- Keeps dirt off, and knocks away from, the three bare contacts of a solenoid coil in transit. The fitter pulls it off by hand and throws it away.
- Datum: the centre of the connector, on the coil's flat top.
- Contacts: each 6.3 x 0.8 mm and 13 mm high, with its flat side towards the centre. They stand 9 mm out, at 0°, 90° and 180°; the fourth side is empty.
- It must hold by the contacts alone, because the coil's top has no edge or catch for it.
- The next coil's cover sits 38 mm away, and the two must not touch.
- Needed: 16,000 a year.

Soft LDPE can grip the contacts by stretching, so the cover needs no catch. It is injection moulded in a plain two-plate mould.

Each contact passes through a slot 0.2 mm smaller than itself both ways. The slots lie in steps sunk into the cover's top, with floors 9.5 mm above the coil. The contacts come 3.5 mm through, so the grip is on their full section, yet their tips stay 2.5 mm below the 15.5 mm high top and are guarded from knocks from above.

The fourth side has the same step, with a 3 mm hole.

The box is 31 mm square with 1.2 mm walls. A lip on the top's corners makes it 32.6 mm, which leaves 5.4 mm to the next cover. The walls have 0.6° of draft. The steps have 3°, because the mould's halves shut on each other beside them.

CAD program (build123d, mm):

```python
"""Terminal cover."""

from build123d import *

MOULD_DRAFT = 0.6
BLADE_OFF = 9
BLADE_W = 6.3
BLADE_T = 0.8
COVER_W, COVER_H, COVER_WALL, COVER_LIP, COVER_CORNER = 31, 15.5, 1.2, 0.8, 2.5
STEP_W, STEP_R, STEP_IN, STEP_Z, LIP_T, VENT_D = 10.8, 4, 7, 9.5, 1.5, 3
STEP_DRAFT = 3  # the halves of the mould shut on each other beside the steps
CUT = Mode.SUBTRACT


def cover_steps(grown=0):
    """The four steps in the cover's top, or the room that their walls take inside."""
    with BuildPart(mode=Mode.PRIVATE) as steps:
        with BuildSketch(Plane.XY.offset(STEP_Z - grown)):
            with PolarLocations(STEP_IN + COVER_W / 4, 4):
                RectangleRounded(COVER_W / 2 + 2 * grown, STEP_W + 2 * grown, STEP_R + grown)
        extrude(amount=COVER_H, taper=-STEP_DRAFT)
    return steps.part


def cover_room():
    with BuildPart(mode=Mode.PRIVATE) as room:
        with BuildSketch():
            RectangleRounded(COVER_W - 2 * COVER_WALL, COVER_W - 2 * COVER_WALL, COVER_CORNER - COVER_WALL)
        extrude(amount=COVER_H - COVER_WALL, taper=MOULD_DRAFT)
        add(cover_steps(COVER_WALL), mode=CUT)
    return room.part


with BuildPart() as part:
    with BuildSketch():
        RectangleRounded(COVER_W, COVER_W, COVER_CORNER)
    extrude(amount=COVER_H - LIP_T, taper=-MOULD_DRAFT)
    with BuildSketch(Plane.XY.offset(COVER_H - LIP_T)):
        RectangleRounded(COVER_W + 2 * COVER_LIP, COVER_W + 2 * COVER_LIP, COVER_CORNER + COVER_LIP)
    extrude(amount=LIP_T, taper=10)
    add([cover_steps(), cover_room()], mode=CUT)
    with BuildSketch():  # slots that grip the three blades, and a hole in the fourth step
        with PolarLocations(BLADE_OFF, 3, 0, 270):
            Rectangle(BLADE_T - 0.2, BLADE_W - 0.2)
        with Locations((0, -STEP_IN - VENT_D)):
            Circle(VENT_D / 2)
    extrude(amount=COVER_H, mode=CUT)

result = part.part
```
